Owners fill a robot's mop tank through a 12 mm hole in its lid, which is 1.8 mm thick, and this part shuts the hole. It has to be airtight: the water stays in only because no air can follow it, at a pressure some 100 to 400 Pa below the room's. Above the lid's face there is 1 mm of room when the tank is on the robot, and below that face 13 mm down to the tank's floor. It is pulled out and pushed in with wet fingers before each mopping, for years, in tap water with a little cleaner. One is fitted to each of 30,000 robots a year.

Airtight at a few hundred pascals, and opened hundreds of times, calls for a soft plug with light interference. Silicone keeps its spring for years and does not mind water or cleaner.

The shank is 12.6 mm across in the 12 mm hole, 5 % oversize. It is hollow from below, with a wall of about 2.3 mm, so it gives way easily and then presses outward all round. Its lower end tapers to 11.4 mm and finds the hole by itself.

A flange 0.8 mm thick fits into the 1 mm above the lid. It is 16.6 mm across, so it laps the lid by 2.3 mm all round, stops the plug from going through and gives a fingernail an edge. The plug reaches 4 mm down. It is pressed and cured in a simple mould that parts at the flange.

CAD program (build123d, mm):

```python
"""Filler plug."""

import math
from build123d import *

DRAFT = 0.6
CUT = Mode.SUBTRACT
UPRIGHT = Rot(90, 0, 0)  # stands a plan on the XZ plane; its z points to -y


def lean(z0, z1, draft):
    return abs(z1 - z0) * math.tan(math.radians(draft))


def outline(corners, inset=0.0):
    """A closed line through corners (x, y) or (x, y, radius), moved inward by inset."""
    points = [Vector(*c[:2]) for c in corners]
    sense = math.copysign(1, sum(a.cross(b).Z for a, b in zip(points, points[1:] + points[:1])))
    bends = []
    for k, (point, corner) in enumerate(zip(points, corners)):
        u, v = (point - points[k - 1]).normalized(), (points[(k + 1) % len(points)] - point).normalized()
        point = point + Vector(-u.Y - v.Y, u.X + v.X) * (sense * inset / (1 + u.dot(v)))
        if len(corner) < 3 or not corner[2]:
            bends.append([point])
            continue
        turn = math.atan2(u.cross(v).Z, u.dot(v))
        radius = max(corner[2] - inset * sense * math.copysign(1, turn), 0.1)
        leg = radius * math.tan(abs(turn) / 2)
        bends.append([point - u * leg, point + (v - u).normalized() * radius * (1 / math.cos(turn / 2) - 1), point + v * leg])
    edges = []
    for bend, following in zip(bends, bends[1:] + bends[:1]):
        edges += [Edge.make_three_point_arc(*bend)] if len(bend) == 3 else []
        edges.append(Edge.make_line(bend[-1], following[0]))
    return Wire(edges)


def boss(x, y, z0, z1, d, draft=DRAFT):
    start = Plane((x, y, z0), x_dir=(1, 0, 0), z_dir=(0, 0, z1 - z0))
    if not draft:
        return Solid.make_cylinder(d / 2, abs(z1 - z0), start)
    return Solid.make_cone(d / 2, d / 2 - lean(z0, z1, draft), abs(z1 - z0), start)


def rod(x, y, z0, z1, d):
    return boss(x, y, z0, z1, d, 0)


def turned(profile):
    """A profile of (radius, z) corners, revolved about z."""
    return Solid.revolve(Face(UPRIGHT * outline(profile)), 360, Axis.Z)


hole = 12
bore = 0

r = hole / 2 + 0.3
with BuildPart() as bung:
    add(turned([(0, -4), (r - 0.6, -4), (r, -2.6), (r, 0), (r + 2, 0), (r + 2, 0.8), (0, 0.8)]))
    add(rod(0, 0, -5, 2, bore) if bore else boss(0, 0, -5, -0.8, hole - 4), mode=CUT)

result = bung.part
```
